A transformer's low-voltage coil is wound from aluminium foil 380 mm wide. This conductor takes the current from the foil's inner end to a terminal at the front. Measure forward from the core's middle plane and up from the top of the foil.

- The foil's inner face is 80 mm forward. Behind it is a 10 mm duct, then the coil's tube.
- The terminal's back is 205 mm forward. It is 40 mm wide, of aluminium, and its top is 70 mm up.
- The coil's end insulation reaches 10 mm up. An earthed clamp hangs 50 mm up; keep 12.5 mm from it.
- Sideways, 50 mm is free between the coil's supports and the next lead.
- Current: 312 A, continuous.
- Coils vary by a few millimetres in height and depth.
- No heat may enter the coil when the foil is joined.
- 1,800 a year.

I use a flat bar of aluminium 1350, 31 x 6 mm, cut and bent. It carries 312 / 186 = 1.68 A/mm² and welds readily to foil and terminal.

The bar runs down the whole 380 mm of the foil, so current enters evenly over its height. It is joined there by cold pressure welding. At 6 mm thick it fits in the duct with 4 mm left for packing.

Above the coil it turns forward. The level run lies from 19 to 25 mm up: 9 mm above the end insulation and 25 mm below the clamp. It then turns up behind the terminal, with a straight lap of 30 mm that absorbs the coil's scatter in height before welding. The lap can't absorb scatter in depth: for that, the bar is dressed by hand to the terminal's back before it is welded. It ends 64 mm up, which leaves 6 mm of terminal as a ledge for the weld. The bends have a 9 mm inside radius, 1.5 times the thickness.

The part in CadQuery (millimetres):

```python
"""LV start lead. Runs the whole width of the foil's inner end, and ends behind its X terminal."""

import cadquery as cq

LEG_W = 95
STACK = 130
WINDING_H = 380
TUBE_PLAY = 1.5
TUBE_R = 3
TUBE_T = 2
DUCT = 10
WEDGE_T = 3


def grown(ring, build):
    """A coil's outline (half width, reach to front and rear, corner radius) after one more build."""
    return tuple(size + build for size in ring)


def ducted(ring):
    """The outline over a row of sticks at front and rear. In the core's windows the turns lie close."""
    return ring[0], ring[1] + DUCT, ring[2]  # one arc from the last stick to the side


TUBE_IN = (LEG_W / 2 + TUBE_PLAY, STACK / 2 + WEDGE_T, TUBE_R)
TUBE_OUT = grown(TUBE_IN, TUBE_T)
LV_IN = ducted(TUBE_OUT)
LV_LEAD_W, LV_BAR_T, LV_BAR_R = 31, 6, 9  # width, thickness and inside radius
LEAD_RISE = 19
LEAD_LAP = 30
BOARD_REACH = 185
BOARD_T = 20
TERMINAL_REACH = BOARD_REACH + BOARD_T
LEAD_TOP = LEAD_RISE + LV_BAR_T + LV_BAR_R + LEAD_LAP

reach = LV_IN[1] - LV_BAR_T
width = LV_LEAD_W
thickness = LV_BAR_T
inside = WINDING_H
face = TERMINAL_REACH
top = LEAD_TOP

half = thickness / 2
root, level, end = -reach - half, LEAD_RISE + half, half - face

# the bar with sharp bends, as (y, z) corners
bar = (
    cq.Workplane("YZ")
    .polyline([
        (root + half, -inside),
        (root + half, level + half),
        (end + half, level + half),
        (end + half, top),
        (end - half, top),
        (end - half, level - half),
        (root - half, level - half),
        (root - half, -inside),
    ])
    .close()
    .extrude(width / 2, both=True)
)

inner_corners = (
    cq.selectors.NearestToPointSelector((0, root - half, level - half))
    + cq.selectors.NearestToPointSelector((0, end + half, level + half))
)
outer_corners = (
    cq.selectors.NearestToPointSelector((0, root + half, level + half))
    + cq.selectors.NearestToPointSelector((0, end - half, level - half))
)

result = (
    bar
    .edges(inner_corners).fillet(LV_BAR_R)
    .edges(outer_corners).fillet(LV_BAR_R + thickness)
)
```
